A robot's drive wheel needs a shaft that carries it and takes torque from a gearmotor. Measured outward from the gearmotor's face, in mm: a coupling hub of 10 bore lies at 30 to 40, with an M4 set screw at 35. Two 6201 bearings (12 × 32 × 10) lie at 44 to 54 and 59 to 69, with a loose ring between their inner races. The wheel's hub, 15 bore with a 5 mm keyway, lies at 75 to 97, and the wheel's middle at 90. The ring that holds the outer bearing in its housing leaves 20 mm clear. Torque peaks at 4.3 N m at up to 150 rpm, and the wheel may take 600 N when the robot leans on it. The wheel must come off for service. We need 200 a year.

The highest stress comes from the 600 N, which acts 26 mm outside the middle of the outer bearing: 15.6 N m on a 12 mm shaft is 92 MPa. C45 carries that easily, so the bores set the diameters.

The shaft is turned from both ends and blackened. An 18 mm collar between bearing and wheel gives both a shoulder; it touches only the inner race and passes the housing's ring. The bearing seats are 12.01 mm for a light press. A circlip groove beside the inner bearing locks the set.

The coupling end is 9.97 mm with a flat 1 mm deep under the set screw. The wheel's seat is 14.97 mm, so the wheel slides on, with a keyway 16 long and 3 deep. It ends 0.5 mm inside the hub, so that a screw and washer in the M6 end thread clamp the wheel against the collar.

The model, in CadQuery:

```python
"""Axle. Along z, which is measured from the robot's middle; the flat and the keyway look along x."""

import cadquery as cq

UP = (0, 0, 1)
LEFT = (1, 0, 0)
TRACK = 480
WHEEL_W = 32
HUB_L = 22
WHEEL_BORE = 15
WHEEL_X = TRACK / 2
MOTOR_X = 150
SHAFT_D = 10
SHAFT_L = 20
FLAT = 1
COUPLING_L = 30
COUPLING_HUB = 10
COUPLING_X = MOTOR_X + SHAFT_L - COUPLING_HUB
BEARING_BORE = 12
BEARING_W = 10
BEARING_GAP = 5
BLOCK_LIP_X = 192
BLOCK_LIP = 2
BEARING_X = (BLOCK_LIP_X + BLOCK_LIP, BLOCK_LIP_X + BLOCK_LIP + BEARING_W + BEARING_GAP)
COLLAR_X, COLLAR_D, HUB_X = BEARING_X[1] + BEARING_W, 18, WHEEL_X - WHEEL_W / 2 + 1
AXLE_START, AXLE_STEP = COUPLING_X + COUPLING_L - COUPLING_HUB, COUPLING_X + COUPLING_L + 0.5
AXLE_END, AXLE_TAP, AXLE_FLAT = HUB_X + HUB_L - 0.5, 12, 9
SEAT_PRESS = 0.01
SLIP = 0.03
SHAFT_GROOVE = (11.5, 1.1)
KEY, KEY_L, KEY_DEPTH, KEY_X = 5, 16, 3, HUB_X + HUB_L / 2  # DIN 6885

end, seat, hub, groove = (SHAFT_D - SLIP) / 2, (BEARING_BORE + SEAT_PRESS) / 2, (WHEEL_BORE - SLIP) / 2, BEARING_X[0] - SHAFT_GROOVE[1]
axle = (
    cq.Workplane("XZ")
    .polyline([(0, AXLE_START), (end - 0.5, AXLE_START), (end, AXLE_START + 0.5), (end, AXLE_STEP), (seat - 0.4, AXLE_STEP), (seat, AXLE_STEP + 0.4),
               (seat, groove), (SHAFT_GROOVE[0] / 2, groove), (SHAFT_GROOVE[0] / 2, BEARING_X[0]), (seat, BEARING_X[0]), (seat, COLLAR_X),
               (COLLAR_D / 2, COLLAR_X), (COLLAR_D / 2, HUB_X), (hub, HUB_X), (hub, AXLE_END - 0.5), (hub - 0.5, AXLE_END), (0, AXLE_END)])
    .close()
    .revolve(360, (0, 0, 0), (0, 1, 0))
    .faces(">Z").workplane()
    .hole(6, AXLE_TAP)  # M6
)
keyway = (
    cq.Workplane(cq.Plane((WHEEL_BORE / 2 - KEY_DEPTH, 0, KEY_X), UP, LEFT))
    .slot2D(KEY_L, KEY)
    .extrude(KEY)
)
flat = (  # flat for the coupling's set screw
    cq.Workplane("XY", origin=(SHAFT_D / 2 - FLAT, 0, AXLE_START))
    .box(SHAFT_D, SHAFT_D, AXLE_FLAT, centered=(False, True, False))
)

result = axle.cut(keyway).cut(flat)
```
